A vacuum oven's door hangs in a U-shaped yoke. This bracket holds the yoke's hinge to the cabinet. Measure forward from the cabinet's front, and up and down from the bracket's middle.

- Hinge axis: upright, 51 mm forward.
- Yoke: the arms' outer faces are at ±152.5 mm, each with a 1.52 mm thrust washer outside it. Allow about 0.5 mm of play at each end. Its journals are 9.85 mm in diameter.
- The arms' ends sweep a radius of 17.5 mm about the axis; the door opens at least 110°.
- Two M8 bolts at ±93 mm hold the bracket. It must shift slightly on them, to level the door's clamp.
- A steel bar, 25.4 x 4.76 x 280 mm, fills the space behind the bracket. The two are joined and bend as one.
- Load with the clamp overtightened: 1,250 N straight forward on each journal.
- Indoor air.
- 400 a year.

Two eyes must stay in line while the clamp pulls them away from the cabinet. I bend one flat bar of S355, 25.4 x 7.94 mm, into a U and drill it afterwards in a jig, so that bending errors don't move the eyes.

The ears' inner faces are at ±154.5 mm, which leaves 0.5 mm beyond each thrust washer. The 10 mm eyes give the journals 0.15 mm of play.

The pull runs along the ears, so it bends mainly the back. From the middle of an ear to the bolt is 65.5 mm, and 1250 × 65.5 = 82 N·m. At the 9 mm bolt hole, bracket and backing bar together are 12.7 mm thick: 82,000 × 6 / (16.4 × 12.7²) = 186 MPa, against 355. The bracket alone would see 476 MPa and yield.

The bends have a 12 mm inside radius and stay outside the circle that the arms' ends sweep. The bolt holes leave 0.5 mm all round for levelling.

The part in OpenSCAD (millimetres):

```openscad
// Hinge bracket. Flat bar with two ears; the play of its bolts sets the yoke's free end level with the door's clamp. Origin: on the cabinet, behind its middle.

$fn = 96;
eps = 0.01;

CLEAR_8 = 9;  // clearance hole
BAR_W = 25.4;
YOKE_UP = 152.5;
HINGE_Y = -51;
BRACKET_T = 7.94;
BRACKET_R = 12;
BRACKET_BOLT_UP = [-93, 93];
DOUBLER_T = 4.76;
BRACKET_FRONT_Y = -DOUBLER_T - BRACKET_T;
THRUST_T = 1.52;
HINGE_PLAY = 0.5;
BRACKET_UP = YOKE_UP + THRUST_T + HINGE_PLAY + BRACKET_T;
HINGE_EYE_D = 10;

tip = HINGE_Y - BAR_W / 2;

// Block from front to back, its two back corners rounded.
module bend_outline(front, back, up, radius) {
    hull() {
        translate([front, -up])
            square([back - radius - front, 2 * up]);
        for (side = [-1, 1])
            translate([back - radius, side * (up - radius)])
                circle(radius);
    }
}

// Section of bent stock.
module folded() {
    difference() {
        bend_outline(tip, -DOUBLER_T, BRACKET_UP, BRACKET_R + BRACKET_T);
        bend_outline(tip - eps, BRACKET_FRONT_Y, BRACKET_UP - BRACKET_T, BRACKET_R);
    }
}

module bracket() {
    difference() {
        rotate([90, 0, 90])
            linear_extrude(height = BAR_W, center = true)
                folded();
        translate([0, HINGE_Y, 0])
            cylinder(h = 2 * (BRACKET_UP + eps), d = HINGE_EYE_D, center = true);
        for (up = BRACKET_BOLT_UP)
            translate([0, -DOUBLER_T + eps, up])
                rotate([90, 0, 0])
                    cylinder(h = BRACKET_T + 2 * eps, d = CLEAR_8);
    }
}

bracket();
```
